Please design the bracket that carries the plunge motor of a small router spindle. It stands off the back of an upright column, 52 mm wide. Take the column's back face and centre line as datum. Two ribs, 5 mm wide at the column's edges, run 16 mm back from that face, and their tops can support the bracket. The column's web is 7 mm thick and can be reached from the front until the plunge rail, 24 mm wide, is screwed flat onto it along the centre line.

The motor is a NEMA 17: 42.3 mm square, 22 mm pilot, four M3 threads 5 mm deep on a 31 mm square. It stands on top with its lead screw pointing down, 22 mm behind the face. The screw pushes or pulls with up to 200 N.

A sensor board hangs underneath, from 34.5 to 46.5 mm behind the face, on two M2 screws at ±9 mm, 39.5 mm back. Ten a year.

The lead screw must run parallel to the column, so the motor's seat and the end face have to be square to each other. A block of 6061-T6, milled, gives that directly.

It's 52 mm wide like the column and reaches 47 mm back, just past the sensor board. It rests on the two ribs, which carry the downward push. That push lands 6 mm behind their ends, so it also pulls on the two M4 screws in the end, 4 mm above the ribs: at most 200 × 6 / 4 = 300 N, less than the upward push does.

Upward, 200 N acts 22 mm from the face, and the two M4 screws in the end hold it with a 4 mm lever to the top edge: 200 × 22 / 4 = 1,100 N, or 550 N each. They get 8.5 mm of thread, which ends short of the pilot bore. Their heads are countersunk in the web and go in before the rail, which covers them.

The 8 mm thickness gives those threads room. It also lets M3 × 12 screws from below reach 4 mm into the motor's 5 mm threads. The bore is 22.05 mm, a close fit on the pilot.

The part in CadQuery (millimetres):

```python
"""Motor shelf. The column's back face lies at y = 69 and its centre line at x = 0; y runs back, and the ribs' tops lie at z = 118."""

import cadquery as cq

PITCH = {2: 0.4, 2.5: 0.45, 3: 0.5, 4: 0.7, 5: 0.8, 8: 1.0}
CLEAR = {2: 2.2, 2.5: 2.9, 3: 3.4, 4: 4.5, 5: 5.5}
SHELF_THREAD = 8.5
LEAD_IN = 0.4
MOTOR_HOLES = 31
PILOT_BORE = 22.05
MOTOR_PATTERN = [(i * MOTOR_HOLES / 2, j * MOTOR_HOLES / 2) for i, j in ((1, 1), (-1, 1), (-1, -1), (1, -1))]
BLOCK_H = 14
PAD_Y = 43
CARRIAGE_T = 5
CARRIAGE_BACK = PAD_Y + CARRIAGE_T
WEB_Y = CARRIAGE_BACK + BLOCK_H
COLUMN_W = 52
WEB_T = 7
WEB_BACK = WEB_Y + WEB_T
SHELF_Z, SHELF_T, SHELF_BACK, SHELF_SCREW_X = 118, 8, 116, 7
SCREW_Y = 91
PLUNGE_SENSOR_Y = 106.5
SHELF_SCREWS = [(s * SHELF_SCREW_X, SHELF_Z + SHELF_T / 2) for s in (1, -1)]
PLUNGE_MOTOR_SCREWS = [(u, SCREW_Y + v) for u, v in MOTOR_PATTERN]
HALL_HOLES = [(9, 2), (-9, 2)]
PLUNGE_HALL_SCREWS = [(u, PLUNGE_SENSOR_Y + v) for u, v in HALL_HOLES]


def core_depth(d, thread):
    return thread + 3 * PITCH[d]


top = SHELF_Z + SHELF_T
shelf = (
    cq.Workplane("XY", origin=(0, WEB_BACK, SHELF_Z))
    .box(COLUMN_W, SHELF_BACK - WEB_BACK, SHELF_T, centered=(True, False, False))
    .edges("|Z and >Y")
    .fillet(8)
)
shelf = (
    shelf.copyWorkplane(cq.Workplane("XY", origin=(0, 0, top)))
    .pushPoints([(0, SCREW_Y)])
    .cskHole(PILOT_BORE, PILOT_BORE + 2 * LEAD_IN, 90)
    .pushPoints(PLUNGE_MOTOR_SCREWS)
    .hole(CLEAR[3])
    .pushPoints(PLUNGE_HALL_SCREWS)
    .hole(2)
)
shelf = (
    shelf.copyWorkplane(cq.Workplane("XZ", origin=(0, WEB_BACK, 0)))
    .pushPoints(SHELF_SCREWS)
    .hole(4, SHELF_THREAD)
    .pushPoints(SHELF_SCREWS)
    .hole(4 - PITCH[4], core_depth(4, SHELF_THREAD))
)

result = shelf
```
